Toothed bar of a hand-held dispenser: a pawl pushes it down in 1 mm steps, and a thumb slide lifts it 49.4 mm. The datum is a 2 mm cross pin near its lower end.
- Pawl: nose 4 mm wide, at the rear. It needs 49 flat-topped teeth, the highest 81.1 above the pin, with roots 2.5 and crests 1.9 in front of the pin.
- Guides: two rails touch the front face, 6.15 in front of the pin, between 4.8 and 6 either side of the middle. A slot 12.2 wide lets a bar 2.25 thick pass, and its toothed middle.
- Thumb slide: two clips 8 high, centred 58.5 up, outer faces 7.4 apart; they hook behind 2.25 of thickness.
- Piston holder: takes a tongue in a mortise 4.2 wide, from 4.1 below the pin to 0.85 above, 7.25 deep behind it. From there to the holder's top, 2.6 above the pin, the mortise is 3.2 deep and open upwards.
- Locking lever: turns on the same pin and swings 110° up the front. Its neck, notched 4.8 wide for the bar, passes 7.8 from the pin; its cheeks, 5.3 to 7.8 either side of the middle, have rims of 7.4 radius about the pin.
- Loads: 30 N on one tooth, 25 N from the slide; 330,000 strokes.
- Mass: under 10 g. Yearly: 20,000.

Steel would wear best, but at about 2.8 cm³ it would weigh 22 g against the 10 g allowed. PPS with 40% glass comes to about 5 g, shrinks little and creeps little under the pawl. Moulding forms all 49 teeth at once, in a ground insert.

The teeth are 0.6 mm deep and 0.8 mm high at the root. At about 3.9 mm wide, 30 N gives 9.6 MPa in shear. They stand on a narrow spine, while a 12 mm wide strip, 2.25 mm thick, runs on the rails and keeps the bar from twisting. The strip has two windows, 8.2 mm high, for the slide's clips.

Teeth, strip and windows all lie along one pull; only the pin's hole needs a side core. That hole is 2.1 mm, a slip fit, because the filled resin is too brittle for a press fit. Below, the spine turns back into the tongue for the holder.

The model, in CadQuery:

```python
"""Rack. The solid's heights are from the lever's pin; X runs to the rear, from 8.5 behind that pin.
PAWL_END, RACK_Z, RACK_TOP, CLIP_Z and PIN_Z are heights from the dispenser's foot."""

import cadquery as cq

DRAFT = 0.5
GUIDE = 0.1  # play a side on the guides that meter the dose, halved at the rails
PIN_EYE = 2.1
PITCH = 1
TEETH = 49
RESERVE = 0.4  # travel left after the last dose, so that the slide's stop never cuts that dose short
RAIL_X = -14.7
RACK_BACK, RACK_FACE, ROOT_X, CREST_X, CREST_T, RACK_HALF, SPINE_HALF = RAIL_X + GUIDE / 2, -12.4, -11, -10.4, 0.3, 6, 2
PAWL_END, RACK_Z = 114, 40  # every stroke leaves the driven tooth at PAWL_END
RACK_TOP = PAWL_END - RESERVE + PITCH / 2
CLIP_Z = 91
CLIP_L = 8
CLIP_HALF = 3.7
PIN_X = -8.5
PIN_Z = 32.5
HOLDER_TOP = 2.6
ROOF = -6.5
TONGUE_Z = -4
TONGUE_TOP = 0.8
RACK_BACK_LINE = [(RACK_BACK, 5), (PIN_X - 3.3, 0.5), (PIN_X - 3.3, -2), (PIN_X - 1.5, TONGUE_Z + 0.4), (-2.5, TONGUE_Z)]  # clears the lever's swing


def span(y0, y1, z0, z1):
    """A rectangle by its limits, on the face that runs on the rails: the teeth's back, but the dispenser's front."""
    return (
        cq.Workplane("YZ", origin=(RACK_BACK, 0, 0))
        .moveTo((y0 + y1) / 2, (z0 + z1) / 2)
        .rect(y1 - y0, z1 - z0)
    )


low, last, top = RACK_Z - PIN_Z, PAWL_END - RESERVE - PIN_Z, RACK_TOP - PIN_Z
first = last - (TEETH - 1) * PITCH

# Spine with its teeth, ending in the tongue that goes into the holder
profile = [
    (RACK_BACK, top), *RACK_BACK_LINE, (-1.5, TONGUE_Z + 0.02), (-1.5, TONGUE_TOP - 0.1), (PIN_X + 3, TONGUE_TOP - 0.06),
    (PIN_X + 3, HOLDER_TOP), (CREST_X, low + 0.5), (CREST_X, first), (ROOT_X, first),
]
for i in range(1, TEETH):
    z = first + i * PITCH
    profile += [(ROOT_X, z + 0.2 - PITCH), (CREST_X, z - CREST_T), (CREST_X, z), (ROOT_X, z)]
profile.append((ROOT_X, top))

spine = (
    cq.Workplane("XZ")
    .polyline(profile)
    .close()
    .extrude(RACK_HALF, both=True)
    .intersect(span(-SPINE_HALF, SPINE_HALF, ROOF, top).extrude(-RACK_BACK, taper=DRAFT))
)

# The strip runs on the rails, at the front; the slide clips into its two windows
clip = CLIP_Z - PIN_Z
strip = (
    span(SPINE_HALF - 0.5, RACK_HALF, low, top - 1)
    .extrude(RACK_FACE - RACK_BACK)
    .cut(
        span(SPINE_HALF, CLIP_HALF + 0.05, clip - CLIP_L / 2 - 0.1, clip + CLIP_L / 2 + 0.1)
        .extrude(RACK_FACE - RACK_BACK)
    )
)
rack = spine.union(strip).union(strip.mirror("XZ"))

# The pin is a slip fit here, as the filled resin is brittle
pin_hole = cq.Workplane("XZ").moveTo(PIN_X, 0).circle(PIN_EYE / 2).extrude(RACK_HALF, both=True)

result = rack.cut(pin_hole)
```
